Two satellite antennas give a robot its heading, and this part ties their masts together under the removable shell. Across the robot, measured from its centre line, the masts' threaded posts, M16, pass at ±297 mm. When the shell is lowered, the part comes to rest on a flat bridge 35 mm below the deck; two 12 mm locating pins, held by M6 screws at ±140 mm, point down from it into the bridge. It also carries the satellite receiver, 90 x 42 x 20 mm, by two M4 screws at ±25 mm, and must keep it clear of the bridge. Each antenna weighs 0.32 kg. The yearly number is 300.

The antennas must keep their distance, and the receiver needs a sheltered place. A channel, open downward, does both.

I take 50 x 25 x 3 mm 6061-T6 section, sawn to 630 mm, which leaves 18 mm beyond each post. Inside it is 44 mm wide and 22 mm deep, so the receiver fits with 1 mm a side and 2 mm below. The flanges stand on the bridge and take the weight; the receiver stays clear of it. Above the web, 10 mm stay free under the deck for screw heads.

All holes are in the web and drilled in one jig, since the spacing of posts and pins is what counts: 16.5 mm at ±297, 6.6 mm at ±140 and 4.5 mm at ±25. Stock section needs no tool and no bending, and aluminium needs no coating under the shell.

The part in CadQuery (millimetres):

```python
"""Mast beam, drawn upside down: z = 0 is the web's upper face in the robot, and the flanges point to +z. x = 0 is the robot's centre line."""

import cadquery as cq

SIDES = (1, -1)
CLEAR = {3: 3.4, 4: 4.5, 5: 5.5, 6: 6.6, 8: 8.5}  # clearance holes by thread
MAST_X = 297
BEAM, BEAM_LENGTH, BEAM_SCREW_X, POST_HOLE = (50, 25, 3), 630, 140, 16.5  # a channel, open downward once in the robot
TOP_PITCH = 50


def both_sides(points):
    """A symmetric outline from its right half."""
    return [*points, *[(-x, y) for x, y in reversed(points) if x]]


SIDE_VIEW = "YZ"  # (y, z), normal +x
BEAM_HOLES = [(d, s * x) for d, x in ((POST_HOLE, MAST_X), (CLEAR[6], BEAM_SCREW_X), (CLEAR[4], TOP_PITCH / 2)) for s in SIDES]

w, h, t = BEAM
part = (
    cq.Workplane(SIDE_VIEW)
    .polyline(both_sides([(w / 2, 0), (w / 2, h), (w / 2 - t, h), (w / 2 - t, t)]))
    .close()
    .extrude(BEAM_LENGTH / 2, both=True)
)
for d, x in BEAM_HOLES:
    part = part.cut(cq.Workplane("XY").center(x, 0).circle(d / 2).extrude(t))

result = part
```
